A small gripper's hollow body is open at the rear, behind its servo, which goes in from the front, and needs a removable cover; 5 covers a year are enough. The opening has a recess 24.6 mm wide, 38.2 mm high and 2 mm deep with corners of about 4.6 mm radius, and behind it four posts for 2.2 mm tapping screws stand 8.5 mm either side of the centre and 15.3 mm above and below it. The servo's lead leaves by a notch in the body's flank, the room is dry, and the cover carries no load except handling, though every gram rides on an outstretched arm.

Nothing loads this cover, so it is as thin as the recess allows: a 2 mm plate of sintered PA12, flush with the body's rear edge. Sintering needs no tool for five pieces, but it holds a size only to about 0.3 mm either way.

The plate is 24.4 x 38 mm with 4.5 mm corners, which leaves 0.1 mm per side. That is less than the spread of sintering, so a plate that comes out tight is filed along its edges until it drops in by hand. The recess centres it, so the four screw holes needn't fit closely. At 2.5 mm they leave 0.15 mm round a 2.2 mm screw, which is also less than that spread, so a hole that binds is drilled out to 3 mm; the screw's 4.2 mm head still covers it. The lead has its own notch in the body, so the plate needs no opening for it.

The outside is left plain, so a driver reaches all four screws. A low disc there, 24 mm wide and 3 mm high, would do no work, and its 1 g or so would add more than half to the cover's mass on the arm. Nor is it needed as a grip: a fingernail in the lead's notch lifts the plate out by its edge.

CAD program (build123d, mm):

```python
"""Gripper lid."""

from build123d import *

UP = (0, 0, 1)
REAR = (1, 0, 0)
SIDES = (-1, 1)
LID, LID_THICK, LID_SCREWS = (24.4, 38, 4.5), 2, (17, 30.6)


def at(origin, normal=UP, x_dir=None):
    """A place whose z is the normal."""
    return Location(Plane(origin, x_dir=x_dir, z_dir=normal))


def grid(x, y):
    """The four corners of a centred hole pattern."""
    return [(i * x / 2, j * y / 2) for i in SIDES for j in SIDES]


BELOW = (Align.CENTER, Align.CENTER, Align.MAX)


def bore(d, depth):
    Cylinder(d / 2, depth, align=BELOW, mode=Mode.SUBTRACT)


def section_at(x, size, inset=0):
    """A rounded section across the gripper."""
    width, height, corner = size
    with BuildSketch(Plane.YZ.offset(x)) as section:
        RectangleRounded(width - 2 * inset, height - 2 * inset, corner - inset)
    return section.sketch


with BuildPart() as lid:
    extrude(section_at(0, LID), -LID_THICK)
    with Locations(*[at((0, y, z), REAR) for y, z in grid(*LID_SCREWS)]):
        bore(2.5, LID_THICK)

result = lid.part
```
